A painted panel that fills the robot's left flank, as seen by a visitor who faces the screen, and frames its light strips, which show visitors its state.

Datum: floor midway between the wheels; y rearward, z up. It continues the torso's curved skin, 272 mm from the centre line low down and 216 near the shoulder, and turns round to the back, where the door's edge is 119 mm from the centre line. The side shell's opening round it has front corners at (−162, 314) and (4, 1,170); keep a dark gap of about 11 mm in front and below. A liner lies 4.1 mm under the skin, with M4 threads at (58, 1,078), (−2, 493) and, on the back 138 mm out, z 493. A fourth M4 screw goes through to the frame at 138 mm out, z 1,158.

The lights are strips 7.6 mm wide and 4 thick, fixed to the liner: (−42, 498) to (30, 1,086), (66, 1,138) to (205, 1,189), and (−15, 453) to (235, 453). Thirty a year.

The liner's depth settles the thickness: 4 mm ABS lies on it and comes flush with the skin. The strips are 4 mm thick too, so they end flush in slots cut right through, and the panel lifts off while lights and leads stay behind.

It is formed, then trimmed and slotted on the router and drilled in a jig. The three slots are 8 mm wide with round ends.

The front edge leans back 11 degrees, parallel to the opening, from (−149, 325) to (14, 1,162). Both front corners are rounded by 14 mm. The upper edge rises 20 degrees with the shoulder, and the rear edge stops 1 mm from the door.

An even gap is what the eye checks here. All four holes are 6.5 mm under flanged M4 screws, so the screws do not force the panel aside: the light strips place it, with 0.2 mm of play each way in its slots. Painted after drilling.

The part in CadQuery (millimetres):

```python
"""Left flank panel."""

import math
import cadquery as cq

WALL = 4  # formed covers
SEAM = 1  # between two covers
BOND = 0.2  # glue line
LEAN = 13.5  # front panel, back from upright
FACE_Y, FACE_Z = -135, 874  # front panel's face, at the middle of the screen
ROOF_SLOPE = 20  # shoulder, rising to the rear
NECK_Y, NECK_FOOT = 116, 1271
SHOULDER_R = 60  # from the front panel into the shoulder
PANEL_EDGE = 7
BEVEL_X, BEVEL_ANGLE, BLEND = 206, 43, 9  # the bevels beside the front panel: where they start, their angle, their rounding
PLAN = [(0, 272, -260, 342, 2.45), (150, 272, -260, 342, 2.45), (250, 272, -255, 342, 2.45), (350, 270, -220, 329, 2.28), (480, 265, -165, 305, 2.16), (620, 257, -120, 291, 2.15),
        (770, 246, -90, 284, 2.15), (1040, 226, -40, 281, 2.15), (1200, 216, -10, 281, 2.15), (1400, 212, 10, 281, 2.15)]
RIM_PLAN = (BEVEL_X, 0, 270, 2.15)  # upper edge of the rim round the shoulder
DOOR_W = 238
BAND_CORNER_R = 14
FLANK_FOOT, FLANK_FOOT_Y, FLANK_LEAN, FLANK_DROP = 325, -149, 11, 72  # its upper edge runs so far under the shoulder
LINER_BACK = 2 * WALL + BOND / 2  # its inner face, under the skin
LIGHT_W = 8
FLANK_LIGHTS = [((-42, 498), (30, 1086)), ((66, 1138), (205, 1189)), ((-15, 453), (235, 453))]
FLOAT_HOLE = 6.5
PLATE = 5
BRACKET_HOLE = 18
BRACKET_GAP = 0.25
POST_TOP = 1135
NECK_PLATE_TOP = POST_TOP + PLATE


def sin(degrees):
    return math.sin(math.radians(degrees))


def cos(degrees):
    return math.cos(math.radians(degrees))


def tan(degrees):
    return math.tan(math.radians(degrees))


def face_y(z, depth=0):
    """Where the front panel's plane, or one so far behind it, lies at a height."""
    return FACE_Y + (z - FACE_Z) * tan(LEAN) + depth / cos(LEAN)


def roof_z(y, depth=0):
    """Height of the shoulder's plane, or of one so far under it."""
    return NECK_FOOT + (y - NECK_Y) * tan(ROOF_SLOPE) - depth / cos(ROOF_SLOPE)


def shoulder_corner(depth):
    """Where those two planes meet: y, z."""
    y = face_y(roof_z(0, depth), depth) / (1 - tan(LEAN) * tan(ROOF_SLOPE))
    return y, roof_z(y, depth)


def plan_at(z):
    """The row of PLAN at any height, on a fair curve through its rows."""
    k = min(max(sum(row[0] <= z for row in PLAN) - 1, 0), len(PLAN) - 2)
    before, a, b, after = PLAN[max(k - 1, 0)], PLAN[k], PLAN[k + 1], PLAN[min(k + 2, len(PLAN) - 1)]
    h = b[0] - a[0]
    t = (z - a[0]) / h
    return [(1 + 2 * t) * (1 - t) ** 2 * a[i] + t * t * (3 - 2 * t) * b[i]
            + h * t * (1 - t) * ((1 - t) * (b[i] - before[i]) / (b[0] - before[0]) - t * (after[i] - a[i]) / (after[0] - a[0])) for i in (1, 2, 3, 4)]


def off_plan(x, y, half, widest, back, n):
    """How far a point lies outside a plan's curve."""
    u, v = abs(x) / half, max(y - widest, 0) / (back - widest)
    size = (u ** n + v ** n) ** (1 / n) + 1e-9
    return (size - 1) / (math.hypot((u / size) ** (n - 1) / half, (v / size) ** (n - 1) / (back - widest)) + 1e-12)


def off_bevel(x, y, z):
    """How far a point lies outside the bevel, which runs up beside the front panel and on round the shoulder."""
    cy, cz = shoulder_corner(SHOULDER_R)
    turn = min(max(math.degrees(math.atan2(z - cz, cy - y)), LEAN), 90 - ROOF_SLOPE)
    front, top = ((cy - y) * cos(a) + (z - cz) * sin(a) for a in (LEAN, 90 - ROOF_SLOPE))
    depth = SHOULDER_R - max(front, top, (cy - y) * cos(turn) + (z - cz) * sin(turn))
    return off_plan(x, y, *RIM_PLAN) * sin(BEVEL_ANGLE) - (depth - PANEL_EDGE) * cos(BEVEL_ANGLE)


def off_skin(x, y, z):
    """How far a point lies outside the torso: its flank and its bevel, with the edge between them rounded."""
    a, b = off_plan(x, y, *plan_at(z)), off_bevel(x, y, z)
    return max(a, b) + max(BLEND - abs(a - b), 0) ** 3 / (6 * BLEND ** 2)


def meet(surface, start, way, reach=600):
    """Where a line from inside meets a surface, and the surface's normal there."""
    near, far = 0, reach
    for _ in range(26):
        middle = (near + far) / 2
        near, far = (middle, far) if surface(*(s + w * middle for s, w in zip(start, way))) < 0 else (near, middle)
    x, y, z = (s + w * near for s, w in zip(start, way))
    slope = [surface(x + i, y + j, z + k) - surface(x - i, y - j, z - k) for i, j, k in ((0.1, 0, 0), (0, 0.1, 0), (0, 0, 0.1))]
    return cq.Vector(x, y, z), cq.Vector(*slope).normalized()


SKIN_LEVELS = [45 * math.sinh(4.02 * k / 72) - 8 for k in range(73)]  # sections under the shoulder, close together over the rim


def section_point(level, turn):
    """The skin's point and normal in a section so far under the shoulder, so many degrees round from the front."""
    return meet(off_skin, (0, NECK_Y, NECK_FOOT - level), (sin(turn), -cos(turn), -cos(turn) * section_rise(level)))


def section_rise(level):
    """Sections lie along the shoulder at the top, and level at the foot."""
    return tan(ROOF_SLOPE) * cos(90 * level / SKIN_LEVELS[-1]) ** 2


def flank_section(level):
    """The right side's points, close together over the bevel's edge."""
    z = NECK_FOOT - level
    for _ in range(8):
        half = plan_at(z)[0]
        y = face_y(z, PANEL_EDGE + (half - BEVEL_X) * tan(BEVEL_ANGLE))
        z = NECK_FOOT - level + (y - NECK_Y) * section_rise(level)
    near_rim = math.exp(-level / 22)
    edge = math.degrees(math.atan2(half, NECK_Y - y - 20 * near_rim))
    fine = math.degrees(12 + 14 * near_rim) / math.hypot(half, NECK_Y - y)
    first = math.degrees(math.atan2(BEVEL_X - 45, NECK_Y - face_y(z) + 35))
    before, after = math.asinh((edge - first) / fine), math.asinh((160 - edge) / fine)
    return [section_point(level, edge + fine * math.sinh((after + before) / 2 * k / 32 + (after - before) / 2 * (k / 32) ** 2)) for k in range(-32, 33)]


def lofted(sections, inset, way):
    """A solid behind the smooth face that runs through sections, so far inside them."""
    points = [[point - normal * inset for point, normal in section] for section in sections]
    face = cq.Face.makeSplineApprox(points, tol=0.05, minDeg=3, maxDeg=3)
    return cq.Workplane(obj=cq.Solid.extrudeLinear(face, cq.Vector(*way)))


FLANK_SECTIONS = [flank_section(level) for level in SKIN_LEVELS]


def skin(inset):
    """The torso's right side as one solid, so far inside its outer face."""
    return lofted(FLANK_SECTIONS, inset, (-250, -38, 28))


def drill(body, places, diameter, depth=12):
    """Holes through a wall, each along its place's axis."""
    for point, normal in places:
        plane = cq.Plane(point, cq.Vector(0, 0, 1).cross(normal), normal)
        body = body.cut(cq.Workplane(plane).workplane(offset=-depth).circle(diameter / 2).extrude(2 * depth))
    return body


def on_flank(y, z):
    return meet(off_skin, (0, y, z), (1, 0, 0))


def on_back(x, z):
    return meet(off_skin, (x, NECK_Y, z), (0, 1, 0))


def bracket_screw(place, plate, wall=WALL):
    """The level screw of a cover bracket that stands on a plate at that height, behind a place on a cover."""
    point, normal = place
    behind = point - normal * (wall + BRACKET_GAP)
    level = cq.Vector(normal.x, normal.y, 0).normalized()
    return cq.Vector(behind.x, behind.y, plate + BRACKET_HOLE) + level * (wall + BRACKET_GAP), level


LINER_SCREWS = [bracket_screw(on_back(138, NECK_PLATE_TOP + BRACKET_HOLE), NECK_PLATE_TOP, LINER_BACK)]
FLANK_SCREWS = [on_flank(58, 1078), on_flank(-2, 493), on_back(138, 493)]

REAR = 380  # behind everything
SIDE_X = DOOR_W / 2 + SEAM
SIDE_DEPTH = 300 - SIDE_X


def flank_corners():
    """Front corners of the flank panel: the lower and the upper one."""
    y0, z0 = FLANK_FOOT_Y, FLANK_FOOT
    z1 = (roof_z(y0 - z0 * tan(FLANK_LEAN)) - FLANK_DROP) / (1 - tan(FLANK_LEAN) * tan(ROOF_SLOPE))
    return (y0, z0), (y0 + (z1 - z0) * tan(FLANK_LEAN), z1)


def flank_outline():
    """All that lies right of SIDE_X behind the flank panel's outline."""
    foot, top = flank_corners()
    return (
        cq.Workplane("YZ", origin=(SIDE_X, 0, 0))
        .polyline([foot, (REAR, foot[1]), (REAR, roof_z(REAR) - FLANK_DROP), top])
        .close()
        .extrude(SIDE_DEPTH)
        .edges("|X and (not >Y)")
        .fillet(BAND_CORNER_R)
    )


def slot_between(a, b, width):
    """A slot from one centre to another, through the side."""
    dy, dz = b[0] - a[0], b[1] - a[1]
    return (
        cq.Workplane("YZ", origin=(SIDE_X, 0, 0))
        .center((a[0] + b[0]) / 2, (a[1] + b[1]) / 2)
        .slot2D(math.hypot(dy, dz) + width, width, math.degrees(math.atan2(dz, dy)))
        .extrude(SIDE_DEPTH)
    )


def make_right_flank_panel():
    outline = flank_outline()
    for a, b in FLANK_LIGHTS:
        outline = outline.cut(slot_between(a, b, LIGHT_W))
    panel = skin(0).intersect(outline).cut(skin(WALL))
    return drill(panel, FLANK_SCREWS + LINER_SCREWS, FLOAT_HOLE, 6)


right = make_right_flank_panel()

result = right.mirror("YZ")
```
